One carrier is needed for two ear servos in a plush rabbit's head. Positions are across and up from the head's centre, depths backward from the lugs.

The outputs point back, 39 mm each side and 32 up. Each case is 22.8 x 12.2 mm, reaches 15.9 forward of its lugs, has screw holes 27.8 apart and a 1.3 mm lead at the end 6.1 from its output; its collar ends at depth 10.8. A 19 mm ear hub with a 20 mm arm turns at depths 11.2 to 22.8. Its 6 mm neck leaves 48 degrees above the outward line, its arm 60 degrees below, and the neck must stop 33 degrees either side.

A cover closes the back at depth 23, with 2.6 mm pegs at 27, 20 and 2.2 mm tapping screws at 61.2, 14.7 and 28.9, 49.3 on each side. Flat foam lies in front. The crown's cloth is 64 mm up, and at the sides the skin leaves a 74 mm radius about a point 10 below centre. Loose fibre must stay out; stall torque is 0.18 N m.

Both servos share one part, so that neither can twist in soft surroundings. It is an arch of 70 mm radius in PETG, printed on its flat front so that all walls stand upright.

Each servo drops in from behind, through a window in a 4.4 mm floor. Stall torque over 27.8 mm is only 6.5 N at each screw. The window is 24.3 mm long at a shallow groove, which lets the case pass with its lead folded on its end. That leaves 0.95 mm of plastic beside each screw hole, which is thin.

Ribs 3 mm thick flank the case and end at depth 11, just past the collar, so the ear's hub rides on them and not on the servo. A wall of 1.6 mm, or 2 mm along the rim, closes a pod round each horn. Its only opening is the neck's sweep, and the ends of that opening are the hard stops.

A saddle follows the crown's cloth, and twelve 2.5 mm holes in the rim take stitches.

The part in FreeCAD (millimetres):

```python
"""Bracket. An arch that is glued to the head's core and stitched to the crown and both ears' roots. Each servo goes in from behind, into a pod that keeps the fibre off its horn.
A pod opens only into its ear, and the ends of that mouth are the spar's hard stops"""

import math

import FreeCAD as App
import Part
from FreeCAD import Vector

LEFT, RIGHT = 1, -1
SIDES = LEFT, RIGHT
FORWARD = Vector(1, 0, 0)

HEAD_SEAM = -15  # side seam, and middle plane of the ears
EYE_AT, EYE_FACING = (42.5, 20.5, 22), (0.93, 0.24, 0.27)
EYE_H = 20
HEAD_ROWS = (  # x, y, z, half width, half height, lean of the section, % wider below than above; size 0 closes an end
    (-64, 0, 0, 0, 0, 0, 14),  # depth of the head
    (-57, 0, 0, 35, 31, 0, 16),
    (-39, 0, 0, 63, 54, 0, 18),
    (-10, 0, 0, 76, 64, 0, 20),
    (16, 0, 0, 70, 60, 0, 20),
    (33, 0, -3, 57, 53, 0, 19),
    (41, 0, -11, 43, 42, 0, 9),
    (48, 0, -17, 36, 30, 0, -5),
    (61, 0, -18, 32, 25, 0, -10),
    (72, 0, -17, 22, 17, 0, -10),
    (77, 0, -16, 0, 0, 0, -10),
)
HEAD_FULL = 2.2  # 2 is an ellipse, 4 nearly square
HEAD_STEP = 4  # between the sections of the loft
HEAD_AROUND = 56  # points in a section
HEAD_TUCK = ((-1, -45, -59), (-2, -62, -49)), 22, 8  # path, half width, depth: the head leans on its right shoulder, which dents it
HEAD_TIP = 2.5  # radius of the flat at a round end
EAR_PIVOT = (39, 32)  # across and up in the head
EAR_REST, EAR_SWING = 8, 30  # each servo's centre in degrees above the outward line, and its swing each way
EAR_HALF = 6.5  # half the room between back and lining
SERVO_L = 22.8
SERVO_W = 12.2
SERVO_UP = 6.8
SERVO_AXIS = 6.1
SERVO_HOLES = 27.8
SERVO_MID = SERVO_AXIS - SERVO_L / 2
COLLAR_H = 4
SERVO_X, SERVO_SLOPE = HEAD_SEAM + 16.5, 60  # lugs' underside in the head, and how steeply the case stands
FIT = 0.25  # play of a printed pocket, each side
LEAD_IN = 0.5
ARCH_R, ARCH_Z, ARCH_END, ARCH_WALL, ARCH_WEB = 70, -10, 12, 2, 8  # 4 under the cloth: radius, height of its centre, angle of its ends
POD_L, POD_W, POD_R, POD_WALL, POD_RIB = 37, 30, 5, 1.6, 3  # the closed room round each horn
BRACKET_T, SILL = 4.4, SERVO_UP + COLLAR_H + 0.2  # the floor, and the ribs and sills that the spars ride on
SERVO_PILOT = 1.6  # for 2 mm tapping screws
LEAD_GROOVE = (4.5, 0.5)  # width and depth in each window's end, for the servo's lead; the far end stands back as much, so that the case gives way to it
SADDLE_W, STITCH_D = 32, 2.5
STITCH_ANGLES, STITCH_DEPTHS = (15.5, 72, 84), (3, 19)  # holes for the stitches to the side seam, the ear's root and the crown
BOSS_ANGLES, BOSS_END = (22, 64), 3  # the cover's screws on each side of a mouth, and how far the full web runs past them
COVER_PILOT = 1.8
COVER_PILOT_L = 9
PEG_AT, PEG_HOLE, PEG_L, PEG_BOSS_D = (27, 20), 3, 3, 7  # across and up
RUN = 0.2
SPAR_CRANK = 40
SPAR_BACK = SERVO_X - HEAD_SEAM + EAR_HALF - RUN  # its back lies against the ear's
NECK_W = 6
NECK_L = 16
OVERRUN = 3  # degrees from each end of the swing to the hard stop
COVER_FACE = SPAR_BACK + RUN


def servo_in_head(side):
    """The frame of a servo's case in the head: x points forward, y along the case."""
    turn = App.Rotation(FORWARD, 90 + side * (90 - SERVO_SLOPE))
    pivot = App.Placement(Vector(SERVO_X, side * EAR_PIVOT[0], EAR_PIVOT[1]), turn)
    return pivot * App.Placement(Vector(0, SERVO_MID, 0), App.Rotation())


def at_depth(depth, across, up):
    """A point so far behind the servos' lugs."""
    return Vector(SERVO_X - depth, across, up)


def on_arch(radius, angle, side):
    return side * radius * math.cos(math.radians(angle)), ARCH_Z + radius * math.sin(math.radians(angle))


def on_both_sides(across, up):
    return [(side * across, up) for side in SIDES]


def cover_screws():
    return [on_arch(ARCH_R - ARCH_WEB / 2, angle, side) for side in SIDES for angle in BOSS_ANGLES]


def eased(t):
    t = min(max(t, 0), 1)
    return t * t * (3 - 2 * t)


def even_rows():
    """Rows at even steps on a smooth curve through the head's rows."""
    rows, last = HEAD_ROWS, len(HEAD_ROWS) - 1
    gaps = [math.hypot(math.dist(a[:3], b[:3]), math.dist(a[3:5], b[3:5]) / math.sqrt(2)) for a, b in zip(rows, rows[1:])]
    rates = [[(v - u) / h for u, v in zip(a, b)] for a, b, h in zip(rows, rows[1:], gaps)]
    slopes = [[0] * 7 for _ in rows]
    for _ in range(12):
        for i in range(1, last):
            g, h = gaps[i - 1], gaps[i]
            slopes[i] = [(h * (3 * p - m) + g * (3 * q - n)) / (2 * (g + h)) for p, q, m, n in zip(rates[i - 1], rates[i], slopes[i - 1], slopes[i + 1])]
        for end, near, rate in ((0, 1, rates[0]), (last, last - 1, rates[-1])):
            slopes[end] = [(3 * r - m) / 2 * (k in (3, 4)) for k, (r, m) in enumerate(zip(rate, slopes[near]))]
    run = [0]
    for gap in gaps:
        run.append(run[-1] + gap)
    first, final = HEAD_TIP, run[-1] - HEAD_TIP
    count, out = round((final - first) / HEAD_STEP), []
    for i in range(count + 1):
        s = first + (final - first) * i / count
        k = min(sum(r <= s for r in run), last) - 1
        t, h = (s - run[k]) / gaps[k], gaps[k]
        out.append([(1 - t) ** 2 * ((1 + 2 * t) * a + t * h * p) + t * t * ((3 - 2 * t) * b + (t - 1) * h * q) for a, b, p, q in zip(rows[k], rows[k + 1], slopes[k], slopes[k + 1])])
    return out


def ring(row):
    """The points of one section. They start between the seams."""
    x, y, z, wide, high, lean, pear = row
    points = []
    for k in range(HEAD_AROUND):
        angle = math.tau * k / HEAD_AROUND - 0.7
        c, s = math.cos(angle), math.sin(angle)
        swell = (abs(c) ** HEAD_FULL + abs(s) ** HEAD_FULL) ** (-1 / HEAD_FULL)
        across, up = wide * c * swell * (1 - pear / 100 * s * swell), high * s * swell
        points.append(Vector(x - up * math.sin(math.radians(lean)), y + across, z + up * math.cos(math.radians(lean))))
    return points


def normals(rings):
    pairs = [(rings[max(i - 1, 0)], rings[min(i + 1, len(rings) - 1)]) for i in range(len(rings))]
    return [[(r[(k + 1) % len(r)] - r[k - 1]).cross(b[k] - a[k]).normalize() for k in range(len(r))] for r, (a, b) in zip(rings, pairs)]


def off_path(point, path):
    """How far a point lies from a line between the two points of path."""
    a, b = path
    t = sum((p - u) * (v - u) for p, u, v in zip(point, a, b)) / math.dist(a, b) ** 2
    return math.dist(point, [u + (v - u) * min(max(t, 0), 1) for u, v in zip(a, b)])


def dressed(point, normal):
    """A point of the head, moved by its tuck and by the flats under the eyes. The tuck runs out short of the tip."""
    place = tuple(point)
    path, wide, depth = HEAD_TUCK
    pull = depth * math.exp(-((off_path(place, path) / wide) ** 2))
    point = point - normal * (pull * eased((math.dist(place, HEAD_ROWS[-1][:3]) - HEAD_TIP - HEAD_STEP) / 10))
    for side in SIDES:
        centre = Vector(EYE_AT[0], side * EYE_AT[1], EYE_AT[2])
        facing = Vector(EYE_FACING[0], side * EYE_FACING[1], EYE_FACING[2]).normalize()
        share = eased(2 - math.dist(place, tuple(centre)) / (EYE_H / 2))
        point = point - facing * ((point - centre).dot(facing) * share)
    return point


def sections():
    """The points of all sections."""
    plain = [ring(row) for row in even_rows()]
    rings = [[dressed(p, n) for p, n in zip(*pair)] for pair in zip(plain, normals(plain))]
    for end in (0, -1):  # flat ends
        middle = sum(rings[end], Vector()) / HEAD_AROUND
        axis = sum(((a - middle).cross(b - middle) for a, b in zip(rings[end], rings[end][1:])), Vector()).normalize()
        rings[end] = [p - axis * (p - middle).dot(axis) for p in rings[end]]
    return rings


def closed(points):
    """A smooth loop through the points, in four edges. Their paces differ, so that a loft joins its sections corner to corner."""
    count, loop = len(points), points * 2
    way = lambda k: (points[(k + 1) % count] * 8 - points[k - 1] * 8 - points[(k + 2) % count] + points[k - 2]) / 12
    quarter, edges = count // 4, []
    for k, pace in zip(range(0, count, quarter), (1, 2, 1, 2)):
        run = loop[k : k + quarter + 1]
        ways = [way(k)] + [Vector()] * (quarter - 1) + [way((k + quarter) % count)]
        for _ in range(30):  # settles on the cubic spline with these end tangents
            for i in range(1, quarter):
                ways[i] = ((run[i + 1] - run[i - 1]) * 3 - ways[i - 1] - ways[i + 1]) / 4
        inner = [run[i] * 2 - run[i + 1] + (ways[i] * 2 + ways[i + 1]) / 3 for i in range(1, quarter)]
        poles = [run[0], run[0] + ways[0] / 3, *inner, run[-1] - ways[-1] / 3, run[-1]]
        curve = Part.BSplineCurve()
        curve.buildFromPolesMultsKnots(poles, [4] + [1] * (quarter - 1) + [4], [float(pace * t) for t in range(quarter + 1)], False, 3)
        edges.append(curve.toShape())
    return Part.Wire(edges)


def stuffed_head():
    """The head as one solid, lofted through its sections."""
    return Part.makeLoft([closed(points) for points in sections()], True, False, False, 8)


def servo_block(side, long, wide, depth, thick, corner=0, shift=0):
    """A block about a servo's case, from a depth forward."""
    block = Part.makeBox(thick, long, wide, Vector(-depth, shift - long / 2, -wide / 2))
    if corner:
        block = block.makeFillet(corner, [e for e in block.Edges if e.BoundBox.XLength > thick / 2])
    return block.transformed(servo_in_head(side).toMatrix())


def lead_in(side, long, wide, depth):
    """A block about a servo's case that narrows forward at 45 degrees."""
    frame, wires = servo_in_head(side), []
    for inset in (0, LEAD_IN):
        y, z = long / 2 - inset, wide / 2 - inset
        corners = [(-y, -z), (y, -z), (y, z), (-y, z), (-y, -z)]
        wires.append(Part.makePolygon([frame.multVec(Vector(inset - depth, *corner)) for corner in corners]))
    return Part.makeLoft(wires, True, True)


def pods(depth, thick, inset=0, rim=0):
    """Both pods, so far inside their walls and the arch's rim."""
    disc = Part.makeCylinder(ARCH_R - rim, thick, at_depth(depth, 0, ARCH_Z), FORWARD)
    return [servo_block(side, POD_L - 2 * inset, POD_W - 2 * inset, depth, thick, POD_R - inset).common(disc) for side in SIDES]


def arch_band(wide, start, depth, thick):
    """The rim of the arch, from an angle on one side to the same on the other."""
    a, b = [[at_depth(depth, *on_arch(radius, angle, LEFT)) for angle in (start, 90, 180 - start)] for radius in (ARCH_R, ARCH_R - wide)]
    lines = [Part.Arc(a[0], a[1], a[2]), Part.LineSegment(a[2], b[2]), Part.Arc(b[2], b[1], b[0]), Part.LineSegment(b[0], a[0])]
    return Part.Face(Part.Wire([line.toShape() for line in lines])).extrude(FORWARD * thick)


def peg_bosses(depth, thick):
    return [Part.makeCylinder(PEG_BOSS_D / 2, thick, at_depth(depth, *place), FORWARD) for place in on_both_sides(*PEG_AT)]


def housing(depth, thick):
    """The pods, joined over the crown by a web."""
    web = arch_band(ARCH_WEB, BOSS_ANGLES[0] - BOSS_END, depth, thick)
    return web.multiFuse(pods(depth, thick) + peg_bosses(depth, thick)).removeSplitter()


def mouth(side):
    """What a spar's neck sweeps, from one hard stop to the other."""
    corners = []
    for end in (-1, 1):
        lift = math.radians(EAR_REST + SPAR_CRANK + end * (EAR_SWING + OVERRUN))
        along = Vector(0, math.cos(lift), math.sin(lift)) * (2 * NECK_L)
        aside = Vector(0, -math.sin(lift), math.cos(lift)) * (NECK_W / 2)
        tip = [along - aside, along + aside]
        corners += [aside * -1, *tip] if end < 0 else [*tip, aside]
    points = [at_depth(SILL, side * (EAR_PIVOT[0] + c.y), EAR_PIVOT[1] + c.z) for c in corners]
    return Part.Face(Part.makePolygon(points + points[:1])).extrude(FORWARD * -COVER_FACE)


def stitch_holes():
    """Holes through the arch's rim."""
    holes, long = [], 2 * (ARCH_WALL + STITCH_D)
    for side in SIDES:
        for angle in STITCH_ANGLES:
            for depth in STITCH_DEPTHS:
                rim = at_depth(depth, *on_arch(ARCH_R, angle, side))
                outward = (rim - at_depth(depth, 0, ARCH_Z)).normalize()
                holes.append(Part.makeCylinder(STITCH_D / 2, long, rim - outward * (long / 2), outward))
    return holes


# the saddle under the crown
saddle = Part.makeBox(COVER_FACE + BRACKET_T, SADDLE_W, 2 * ARCH_R, at_depth(COVER_FACE, -SADDLE_W / 2, ARCH_Z))
saddle = saddle.cut(Part.makeCylinder(ARCH_R - ARCH_WALL / 2, COVER_FACE + BRACKET_T, at_depth(COVER_FACE, 0, ARCH_Z), FORWARD))
saddle = saddle.common(stuffed_head())

floor = housing(0, BRACKET_T).fuse(arch_band(ARCH_WALL, ARCH_END, 0, BRACKET_T)).removeSplitter()

# walls and bosses
walls = housing(COVER_FACE, COVER_FACE)
for room in pods(COVER_FACE, COVER_FACE, POD_WALL, ARCH_WALL):
    walls = walls.cut(room)
walls = walls.cut(arch_band(ARCH_WEB + 1, BOSS_ANGLES[1] + BOSS_END, COVER_FACE, COVER_FACE))
walls = walls.multiFuse([arch_band(ARCH_WALL, ARCH_END, COVER_FACE, COVER_FACE), *peg_bosses(COVER_FACE, COVER_FACE)]).removeSplitter()

# a rib on each side of the case
ribs = [servo_block(side, SERVO_L, SERVO_W + 2 * (FIT + POD_RIB), SILL, SILL) for side in SIDES]

bracket = floor.fuse(saddle).removeSplitter()
bracket = bracket.multiFuse([walls, *ribs]).removeSplitter()

for side in SIDES:
    bracket = bracket.cut(mouth(side))
    through = SILL + BRACKET_T
    window = servo_block(side, SERVO_L + 2 * FIT + LEAD_GROOVE[1], SERVO_W + 2 * FIT, SILL, through, shift=-LEAD_GROOVE[1] / 2)
    groove = servo_block(side, 2 * LEAD_GROOVE[1], LEAD_GROOVE[0], SILL, through, shift=SERVO_L / 2 + FIT)
    bracket = bracket.cut(window.fuse(groove).removeSplitter())
    for end in (-1, 1):
        place = servo_in_head(side).multVec(Vector(-SILL, end * SERVO_HOLES / 2, 0))
        bracket = bracket.cut(Part.makeCylinder(SERVO_PILOT / 2, through, place, FORWARD))
    for long, depth in ((SERVO_L + 2 * LEAD_IN, SILL), (SERVO_L, 0)):  # lead-ins between the ribs and at the window's grooved end
        bracket = bracket.cut(lead_in(side, long + 2 * (FIT + LEAD_IN), SERVO_W + 2 * (FIT + LEAD_IN * bool(depth)), depth))

for place in cover_screws():
    bracket = bracket.cut(Part.makeCylinder(COVER_PILOT / 2, COVER_PILOT_L, at_depth(COVER_FACE, *place), FORWARD))
for place in on_both_sides(*PEG_AT):
    start = at_depth(COVER_FACE, *place)
    bracket = bracket.cut(Part.makeCylinder(PEG_HOLE / 2, PEG_L + 1, start, FORWARD))
    bracket = bracket.cut(Part.makeCone(PEG_HOLE / 2 + LEAD_IN, PEG_HOLE / 2, LEAD_IN, start, FORWARD))
for hole in stitch_holes():
    bracket = bracket.cut(hole)

result = bracket.removeSplitter()
Part.show(result)
```
